Two a year are needed of a bracket that carries the left rear steering unit of a rover behind its transverse beam.

Datum: x from the rover's middle to the left, y backward from the beam's rear face, z up from the ground.

- The beam has 6.6 mm holes for M6 screws from the front, at (x, z) = (490, 300), (490, 398) and (509, 398).
- The steering unit has a flat face at x = 578, with M6 threads at z = 417 and y = 29, 47, 77 and 95. Two 6 mm dowels at y = 19 and 57, same height, stand out by 10 mm. Above them the unit's motor, 44 mm in diameter, stands out as far as x = 508, with its axis at y = 9, z = 449. Below them, at z = 390 to 409, a flange 116 mm in diameter turns with the wheel about the steering axis.
- The wheel below is 340 mm in diameter and 118 mm wide. It steers ±90° about a vertical axis at x = 637, y = 62.
- Loads at the ground under that axis: 204 N upward, and 253 N of traction in any horizontal direction.
- Sand and dust.

The two mounting faces stand at right angles, so the bracket is an angle in plan: a plate against the beam and an arm that runs back along the steering unit. Both are 14 mm thick. Their top, at z = 425, lies 2 mm under the motor, and the arm's outer face is 1 mm from the turning flange. I mill it from solid 6061-T6, as a weld would lie in the loaded corner; that corner has a 7 mm radius.

The worst case is traction sideways with the wheel turned. It gives 253 × 0.417 + 204 × 0.066 = 119 N m of twist in the arm, which is 41 mm high: about 55 MPa. Fore-and-aft traction, 105 N m, goes through the dowels, 38 mm apart. That is 2.8 kN on each, or 46 MPa in the reamed holes.

The plate has a tongue down to the lowest screw, which spreads the three M6 threads over 98 mm of height. The tongue narrows to 16 mm at its foot, where it clears the steered tread by about 15 mm.

The part in build123d (millimetres):

```python
"""Left outrigger. x and z are as in the brief; y is 563 at the beam's rear face."""

from build123d import *

ADD = Mode.ADD
CUT = Mode.SUBTRACT
CENTRE = [(0, 0)]


def grid(xs, ys):
    return [(x, y) for x in xs for y in ys]


CLEAR = {3: 3.4, 4: 4.5, 5: 5.5, 6: 6.6}
SLIP = 0.04
REAR_TRACK = 1274
REAR_Y = 625
BASE_Z = 411
BASE_TOP = 423
BASE_IN = -59
BASE_MID = (BASE_Z + BASE_TOP) / 2
MOUNT_BOLTS = (15, 33)
MOUNT_DOWELS = (5, 43)
DOWEL_D = 6
DOWEL_HOLE = DOWEL_D + SLIP / 2
BOX_W = 38
BOX_GAP = 33
POST_BOLT_X = (490, 509)
POST_BOLT_Z = (300, 398)
OUTRIGGER_BOLTS, OUTRIGGER_T = [(POST_BOLT_X[0], POST_BOLT_Z[0]), *grid(POST_BOLT_X, POST_BOLT_Z[1:])], 14
BODY_BACK = 490
SHEET = 2
WAYS = {"X": Vector(1, 0, 0), "Y": Vector(0, 1, 0), "Z": Vector(0, 0, 1)}


def plane(axis, at):
    return {"X": Plane.YZ.offset(at), "Y": Plane.XZ.offset(-at), "Z": Plane.XY.offset(at)}[axis]


def outline(points, on=Plane.XY, corner=fillet):
    """A polygon; a third number rounds or chamfers that corner."""
    with BuildSketch(on) as sketch:
        with BuildLine():
            Polyline(*[p[:2] for p in points], close=True)
        make_face()
        for p in points:
            if len(p) > 2:
                corner(sketch.vertices().sort_by_distance((*p[:2], 0))[0], p[2])
    return sketch.sketch


def prism(points, start, end, axis="Z", mode=ADD):
    extrude(outline(points, plane(axis, min(start, end))), abs(end - start), dir=WAYS[axis], mode=mode)


def boss(d, start, end, at=CENTRE, axis="Z", mode=ADD):
    with BuildSketch(plane(axis, min(start, end))) as sketch:
        with Locations(*at):
            Circle(d / 2)
    extrude(sketch.sketch, abs(end - start), dir=WAYS[axis], mode=mode)


def bore(d, start, end, at=CENTRE, axis="Z"):
    boss(d, start, end, at, axis, CUT)


REAR_MOUNT_BOLTS = [(REAR_Y + side * y, BASE_MID) for side in (-1, 1) for y in MOUNT_BOLTS]
REAR_FACE = BODY_BACK + SHEET + BOX_GAP  # the beam's front face
OUTRIGGER_X = REAR_TRACK / 2 + BASE_IN
side = 1

back, inside, end = REAR_FACE + BOX_W, OUTRIGGER_X - OUTRIGGER_T, REAR_Y + MOUNT_BOLTS[1] + 8
flip = lambda points: [(side * p[0], *p[1:]) for p in points]
with BuildPart() as outrigger:
    prism(flip([(482, back), (OUTRIGGER_X, back), (OUTRIGGER_X, end), (inside, end), (inside, back + OUTRIGGER_T, 7), (482, back + OUTRIGGER_T)]), 384, 425)
    prism(flip([(482, 292), (498, 292), (530, 384, 11), (OUTRIGGER_X, 384), (OUTRIGGER_X, 425), (482, 425)]), back, back + OUTRIGGER_T, "Y")
    bore(6, back, back + OUTRIGGER_T, flip(OUTRIGGER_BOLTS), "Y")
    bore(CLEAR[6], side * inside, side * OUTRIGGER_X, REAR_MOUNT_BOLTS, "X")
    bore(DOWEL_HOLE, side * OUTRIGGER_X, side * (inside - 7), [(REAR_Y - y, BASE_MID) for y in MOUNT_DOWELS], "X")

result = outrigger.part
```
